- Main housing half of a swinging wheel arm. Datum: axle; +z away from the wheel.
- Motor at (-1.3, 51.4): 27.7 mm can behind z 0.6, 10 mm pilot, two M2.5 holes 16 apart.
- 2 mm gear pins at (-5.45, 39.6), (-0.3, 28), (-5.1, 13.8), feet at z 1.5, 1.5, -2.5. Gears bear at z 5.5, 7.3, 3.2; radii 9.9, 9.6, 11.5. Outside 2.6 radius the first reaches down to z 3.8; below z 11.1 the third is only 5.1 in radius.
- Axle: bush 10 × 6, z -1.8 to 4.2; gear radius 11.2, down to z 3 outside 7.3 radius.
- Cover at z 10; 2.2 × 9.5 screws at (-10.1, 57.6), (7.3, 44), (-15.5, 29.8), (10.1, 18.8), (±15.4, ±0.7).
- Wheel: radius 35, z -0.5 to -15.5, its cup 22.9 in radius and open to z -5.5, or -3.3 at the axle.
- 3 mm hinge pin at (18.3, 56.9), between cheeks at z -7.9 and 15.4.
- Spring loop at (-24.9, 61), z 4.9: 30 N toward -y.
- 18 N sideways at the tread; hair; oily bushes. 200,000 yearly.

One moulding holds the motor, the gear pins and the wheel bush, so their spacing at this end comes from one tool. Acetal slides on the steel hinge pin and stands the bushes' oil.

The tub follows the gears in round lobes with 1.9 mm side walls and a 1.5 mm floor. A lip 1 mm high locates the cover. Pin seats are 1.97 mm for a press fit; the third reaches behind the floor into the wheel's cup, as does the bush's spigot.

A shield of 22.3 mm radius enters the cup with a 0.6 mm gap and keeps hair from the axle.

A sleeve surrounds the motor can over 14 mm. Closed, it would pass the tread by only 0.4 mm, so a quarter of it is cut away on that side.

The hinge barrel is 23 mm long, with straight 3.15 mm lands at its ends, and is webbed to tub and sleeve against side load. The spring hook widens into the motor lobe, and a toe on its post keeps the loop on.

CAD program (CadQuery, mm):

```python
"""Gearbox body."""

import math
import cadquery as cq


def polar(radius, angle, centre=(0, 0)):
    return centre[0] + radius * math.cos(math.radians(angle)), centre[1] + radius * math.sin(math.radians(angle))


def lean(height, angle):
    """How far a drafted wall moves over its height."""
    return height * math.tan(math.radians(angle))


WALL, DRAFT, RIB_DRAFT, BORE_DRAFT, LEAD_IN, CORNER_R = 1.5, 1, 0.7, 0.6, 0.3, 0.6
CENTRES, STAGE_WAYS = [12.5, 12.75, 15, 14.7], [70.5, 114, 71, 110.5]  # distance and direction from each wheel to its pinion
AXES = [(0, 0)]  # motor, three gear pins, output shaft
for apart, way in zip(CENTRES[::-1], STAGE_WAYS[::-1]):
    AXES = [polar(apart, way, AXES[0]), *AXES]
MOTOR_AT, PINS_AT, OUTPUT_AT = AXES[0], AXES[1:4], AXES[4]
WHEEL_LEVELS = [(3.8, 6.8), (7.3, 10.6), (11.1, 14.9), (3, 10.6)]
PINION_ENDS = [11.5, 15.2, 3.2]  # free ends of the compound gears' pinions
SEAT_ROOM_TOP = 5.5
OUTPUT_HUB = (4.9, 9.9)
END_PLAY = 0.15
PIN_LENGTHS = [16, 16, 20]
PIN_TOP = 17.5
PIN_PRESS = 1.97
PIN_FEET = [PIN_TOP - length for length in PIN_LENGTHS]
LOBE_R = [15.8, 12.2, 12.2, 14.3, 14]  # at the seam, round the five axes
WAIST_R = 3.5
BACK = 0.6
SEAM = 10
FLOOR = BACK + WALL
EDGE_R = 0.5
SIDE_WALL, LIP_H, LIP_W, LIP_PLAY, LIP_GAP_R = 1.9, 1, 0.85, 0.05, 5.4
PIN_SEAT_R = 2.1
SCREWS_AT = [(-10.1, 57.6), (7.3, 44), (-15.5, 29.8), (10.1, 18.8), polar(15.4, 182.5), polar(15.4, 2.5)]
COLUMN_R = 2.6
SCREW_CLEAR = 2.4
SCREW_PILOT = 1.75
PILOT_FOOT = 1.7
SHIELD_R, SHIELD_EDGE_R, SKIRT_H = 22.3, 0.5, 3.6
SPIGOT_R, SPIGOT_HOLE, SPIGOT_LEDGE = 6.6, 7.5, 1
SLEEVE_H, SLEEVE_GAP, SLEEVE_PLAY, PILOT_PLAY = 14, 90, 0.1, 0.08
HOOK_AT, TOE_AT, HOOK_ROOT = (-24.9, 61), (-25.5, 65.2), (123, 180)  # its flanks enter the motor lobe's wall at these angles
HOOK_R, TOE_R, HOOK_T, HOOK_NECK, HOOK_HEAD, HOOK_BLEND = 2.3, 1.4, 2.8, 3, 2, 2
HOOK_CORE = 1.8
HINGE_AT = (18.3, 56.9)
HINGE_BORE, HINGE_LAND, BARREL_R, BARREL_ENDS, BARREL_BLEND = 3.15, 8.2, 3.5, (-7.75, 15.25), 2.2
WEB_CORE, WEB_CORE_AT, WEB_CORE_FLOORS = 1.7, 16.2, (-0.8, 3)  # from the motor's axis
BARREL_MIDDLE = sum(BARREL_ENDS) / 2
LUG_R, LUG_T, LUG_ROOT = 4.8, 3.2, (-30, 25)  # its flanks meet the sleeve at these angles
WHEEL_BUSH = (6, 10, 6)
WHEEL_BUSH_PRESS = 0.04
WHEEL_BUSH_TOP = 4.2
BUSH_ENTRY = 1
MOTOR_D = 27.7
MOTOR_BOSS_D = 10
MOTOR_HOLES = 16
MOTOR_CLEAR = 2.8
MOTOR_TURN = -4


def post(at, radius, start, end, draft=DRAFT):
    """A round boss or hole along z that has its radius at start and narrows toward end."""
    height, foot = abs(end - start), (*at, min(start, end))
    if not draft:
        return cq.Workplane(obj=cq.Solid.makeCylinder(radius, height, cq.Vector(*foot)))
    tip = radius - lean(height, draft)
    lower, upper = (radius, tip) if end > start else (tip, radius)
    return cq.Workplane(obj=cq.Solid.makeCone(lower, upper, height, cq.Vector(*foot)))


def bore(at, diameter, mouth, end, lead_in=LEAD_IN):
    """A straight hole along z with a chamfer at its mouth."""
    hole = post(at, diameter / 2, mouth, end, 0)
    if lead_in:
        hole = hole.union(post(at, diameter / 2 + lead_in, mouth, mouth + math.copysign(lead_in, end - mouth), 45))
    return hole


def drafted(outline, start, end, draft=DRAFT):
    """An extrusion along z that has the outline at start and narrows toward end."""
    prism = outline.extrude(abs(end - start), taper=draft)
    if end < start:
        prism = prism.mirror("XY")
    return prism.translate((0, 0, start))


def cove(at, radius, z, within, size=CORNER_R):
    """The blend at the foot of a round boss, within the outline that the boss stands on."""
    blend_r = size + lean(size, 3 * DRAFT)
    dip = math.degrees(math.asin(size / blend_r))
    foot, middle, top = (polar(blend_r, 180 + a, (radius + size, z + size)) for a in (dip, dip / 2, 0))
    blend = (
        cq.Workplane("XZ")
        .moveTo(0, z)
        .lineTo(*foot)
        .threePointArc(middle, top)
        .lineTo(0, z + size)
        .close()
        .revolve(360, (0, 0, 0), (0, 1, 0))
        .translate((*at, 0))
    )
    return blend.intersect(drafted(within, z, z + size, 0))


def pocket(outline, mouth, floor):
    """A drafted hollow down along z with rounded corners at its floor."""
    return drafted(outline, mouth, floor).faces("<Z").edges().fillet(CORNER_R)


def bearing(start, end):
    return math.degrees(math.atan2(end[1] - start[1], end[0] - start[0]))


def lobes(circles, inset, waist=WAIST_R):
    """Round lobes (centre, radius), listed anticlockwise, that run into each other through blended waists."""
    waists = []
    for (a, ra), (b, rb) in zip(circles, circles[1:] + circles[:1]):
        ra, rb, apart = ra + waist, rb + waist, math.dist(a, b)
        waists.append(polar(ra, bearing(a, b) - math.degrees(math.acos((ra ** 2 + apart ** 2 - rb ** 2) / (2 * ra * apart))), a))
    first, first_r = circles[0]
    outline = cq.Workplane().moveTo(*polar(first_r - inset, bearing(first, waists[-1]), first))
    for k, (centre, radius) in enumerate(circles):
        start, end = bearing(centre, waists[k - 1]), bearing(centre, waists[k])
        middle, last = (polar(radius - inset, start + (end - start) % 360 * f, centre) for f in (0.5, 1))
        following = circles[(k + 1) % len(circles)][0]
        outline = outline.threePointArc(middle, last).tangentArcPoint(
            polar(waist + inset, bearing(waists[k], following), waists[k]), relative=False
        )
    return outline.close()


def case_outline(inset=0):
    return lobes([(AXES[k], LOBE_R[k]) for k in (4, 3, 2, 0, 1, 3)], inset)


def tangent(point, centre, radius, side):
    """Where a line from the point touches the circle."""
    return polar(radius, bearing(centre, point) + side * math.degrees(math.acos(radius / math.dist(point, centre))), centre)


def finger(left, right, centre, radius):
    """A tapered arm from two root points to a round end; left and right as seen from that end."""
    a, b = tangent(left, centre, radius, 1), tangent(right, centre, radius, -1)
    return (
        cq.Workplane()
        .moveTo(*b)
        .lineTo(*right)
        .lineTo(*left)
        .lineTo(*a)
        .tangentArcPoint(b, relative=False)
        .close()
    )


def hook_arm():
    return finger(*(polar(LOBE_R[0] - SIDE_WALL / 2, angle, MOTOR_AT) for angle in HOOK_ROOT), HOOK_AT, HOOK_R)


def blended_hook_arm(start, end):
    """Both flanks run out into the motor lobe."""

    def at_root(edge):
        at = edge.Center()
        return at.x < MOTOR_AT[0] and math.isclose(math.dist((at.x, at.y), MOTOR_AT), LOBE_R[0], abs_tol=0.01)

    return (
        post(MOTOR_AT, LOBE_R[0], start, end, 0)
        .union(drafted(hook_arm(), start, end, 0))
        .edges("|Z")
        .filter(at_root)
        .fillet(HOOK_BLEND)
    )


def hook_head():
    way = bearing(HOOK_AT, TOE_AT)
    flank = math.degrees(math.acos((HOOK_R - TOE_R) / math.dist(HOOK_AT, TOE_AT)))
    heel = [polar(HOOK_R, way + a, HOOK_AT) for a in (flank, 180, -flank)]
    toe = [polar(TOE_R, way + a, TOE_AT) for a in (-flank, 0, flank)]
    return (
        cq.Workplane()
        .moveTo(*heel[0])
        .threePointArc(heel[1], heel[2])
        .lineTo(*toe[0])
        .threePointArc(toe[1], toe[2])
        .close()
    )


HINGE_WAY = bearing(MOTOR_AT, HINGE_AT)
BODY_FLARE = lean(SEAM - BACK, DRAFT)
MOTOR_SCREWS_AT = [polar(MOTOR_HOLES / 2, MOTOR_TURN + a, MOTOR_AT) for a in (0, 180)]
GEAR_SPANS = [(SEAT_ROOM_TOP, PINION_ENDS[0]), (WHEEL_LEVELS[1][0], PINION_ENDS[1]), (PINION_ENDS[2], WHEEL_LEVELS[2][1]), OUTPUT_HUB]  # of the four bores
WHEEL_BUSH_FOOT = WHEEL_BUSH_TOP - WHEEL_BUSH[2]
SLEEVE_R = MOTOR_D / 2 + SLEEVE_PLAY


def tub_footprint(start, end):
    footprint = drafted(case_outline(-BODY_FLARE), start, end, 0)
    for at in SCREWS_AT:
        footprint = footprint.union(post(at, COLUMN_R + BODY_FLARE, start, end, 0))
    return footprint


# Shield with its labyrinth skirt, which runs inside the hub's rim
body = post(OUTPUT_AT, SHIELD_R, BACK, BACK - SKIRT_H).faces(">Z").edges().fillet(SHIELD_EDGE_R)
body = body.cut(post(OUTPUT_AT, SHIELD_R - WALL, BACK - SKIRT_H, BACK - WALL))
under_floor = drafted(case_outline(SIDE_WALL), BACK - WALL, BACK, 0).intersect(
    post(OUTPUT_AT, SHIELD_R - WALL - SHIELD_EDGE_R, BACK - WALL, BACK, 0)
)
body = body.cut(under_floor)
under_tub = (
    tub_footprint(BACK - SHIELD_EDGE_R, BACK)
    .intersect(post(OUTPUT_AT, SHIELD_R, BACK - SHIELD_EDGE_R, BACK, 0))
    .cut(post(OUTPUT_AT, SHIELD_R - SHIELD_EDGE_R - LEAD_IN, BACK - SHIELD_EDGE_R, BACK, 0))
)
body = body.union(under_tub)

# Spring hook: arm, post and a head whose toe keeps the loop on; the post is cored from behind
neck = BACK + HOOK_T + HOOK_NECK
body = (
    body.union(blended_hook_arm(BACK, BACK + HOOK_T))
    .union(drafted(hook_head(), BACK + HOOK_T, neck, 0).intersect(drafted(hook_arm(), BACK + HOOK_T, neck, 0)))
    .union(drafted(hook_head(), neck, neck + HOOK_HEAD, 8 * DRAFT))
    .faces(">Z")
    .edges()
    .fillet(EDGE_R)
)
body = body.union(cove(HOOK_AT, HOOK_R, BACK + HOOK_T, hook_arm(), HOOK_BLEND / 2))
body = body.cut(post(HOOK_AT, HOOK_CORE / 2, BACK, neck))

# Sleeve round the motor, open toward the tyre; the hinge's barrel is webbed to the tub over its whole height and to the sleeve as far as the barrel reaches
body = body.union(post(MOTOR_AT, LOBE_R[0] + BODY_FLARE, BACK, BACK - SLEEVE_H))
lug = finger(*(polar(SLEEVE_R, HINGE_WAY + a, MOTOR_AT) for a in LUG_ROOT), HINGE_AT, LUG_R)
body = body.union(drafted(lug, BACK, BACK - LUG_T))
web = [(MOTOR_AT, LOBE_R[0]), (HINGE_AT, BARREL_R)]
for end in (BARREL_ENDS[0], SEAM):
    body = body.union(drafted(lobes(web, 0, BARREL_BLEND), BACK, end))
body = body.union(post(HINGE_AT, BARREL_R - BODY_FLARE, SEAM, BARREL_ENDS[1], 2 * DRAFT))
body = body.union(cove(HINGE_AT, BARREL_R - BODY_FLARE, SEAM, lobes(web, BODY_FLARE + LIP_PLAY, BARREL_BLEND)))
body = body.cut(post(MOTOR_AT, SLEEVE_R + lean(SLEEVE_H, RIB_DRAFT), BACK - SLEEVE_H, BACK, RIB_DRAFT))
gap = (
    cq.Workplane()
    .polyline([MOTOR_AT, *(polar(LOBE_R[0] + 2 * WALL, 270 + a * SLEEVE_GAP / 2, MOTOR_AT) for a in (-1, 0, 1))])
    .close()
)
body = body.cut(drafted(gap, BACK - SLEEVE_H, BACK))

# Tub with a lip that sets the cover
body = (
    body.union(drafted(case_outline(-BODY_FLARE), BACK, SEAM))
    .union(drafted(case_outline(SIDE_WALL - LIP_W), SEAM, SEAM + LIP_H, 0))
    .cut(pocket(case_outline(SIDE_WALL), SEAM + LIP_H, FLOOR))
)

# Screw columns; the two in the motor lobe are joined to its wall
for at in SCREWS_AT[:2]:
    outline = cq.Workplane().rect(
        LOBE_R[0] - WALL + LEAD_IN - math.dist(at, MOTOR_AT), 2 * COLUMN_R - LEAD_IN, centered=(False, True)
    )
    body = body.union(
        drafted(outline, FLOOR, SEAM).rotate((0, 0, 0), (0, 0, 1), bearing(MOTOR_AT, at)).translate((*at, 0))
    )
for at in SCREWS_AT:
    body = (
        body.union(post(at, COLUMN_R + BODY_FLARE, BACK, SEAM))
        .cut(post(at, LIP_GAP_R, SEAM, SEAM + LIP_H, 0))
        .cut(post(at, SCREW_PILOT / 2, SEAM, PILOT_FOOT, BORE_DRAFT))
        .cut(post(at, SCREW_CLEAR / 2, SEAM, SEAM - 2 * LEAD_IN, 45))
    )

# Seats of the gear pins; the third one's lies behind the floor, inside the wheel
body = body.union(post(PINS_AT[2], PIN_SEAT_R + BODY_FLARE, BACK, PIN_FEET[2] - SPIGOT_LEDGE))
for at, foot, (seat, _) in zip(PINS_AT, PIN_FEET, GEAR_SPANS):
    body = body.union(post(at, PIN_SEAT_R + BODY_FLARE, FLOOR, seat - END_PLAY))
    body = body.cut(bore(at, PIN_PRESS, seat - END_PLAY, foot))

# Spigot for the wheel bush
body = (
    body.union(post(OUTPUT_AT, SPIGOT_R, BACK, WHEEL_BUSH_FOOT - SPIGOT_LEDGE))
    .union(post(OUTPUT_AT, SPIGOT_R, FLOOR, WHEEL_BUSH_TOP - LEAD_IN))
    .cut(bore(OUTPUT_AT, WHEEL_BUSH[1] - WHEEL_BUSH_PRESS, WHEEL_BUSH_TOP - LEAD_IN, WHEEL_BUSH_FOOT))
    .cut(post(OUTPUT_AT, (WHEEL_BUSH[1] - WHEEL_BUSH_PRESS) / 2 + lean(BUSH_ENTRY, 2 * DRAFT), WHEEL_BUSH_TOP, WHEEL_BUSH_TOP - BUSH_ENTRY, 2 * DRAFT))
    .cut(bore(OUTPUT_AT, SPIGOT_HOLE, WHEEL_BUSH_FOOT, WHEEL_BUSH_FOOT - SPIGOT_LEDGE, 0))
)

# Pilot and screw holes of the 360 motor's face
body = body.cut(bore(MOTOR_AT, MOTOR_BOSS_D + PILOT_PLAY, BACK, FLOOR))
for at in MOTOR_SCREWS_AT:
    body = body.cut(bore(at, MOTOR_CLEAR, BACK, FLOOR, 0))

# The barrel's web is cored from both ends
for mouth, floor in zip((BACK - SLEEVE_H, SEAM + CORNER_R), WEB_CORE_FLOORS):
    body = body.cut(post(polar(WEB_CORE_AT, HINGE_WAY, MOTOR_AT), WEB_CORE / 2, mouth, floor, BORE_DRAFT))

# Hinge bore: a straight land at each end bears on the pin; only the tips of its two core pins taper
for end in BARREL_ENDS:
    land = end + math.copysign(HINGE_LAND, BARREL_MIDDLE - end)
    body = body.cut(bore(HINGE_AT, HINGE_BORE, end, land))
    body = body.cut(post(HINGE_AT, HINGE_BORE / 2, land, BARREL_MIDDLE, BORE_DRAFT))

result = body
```
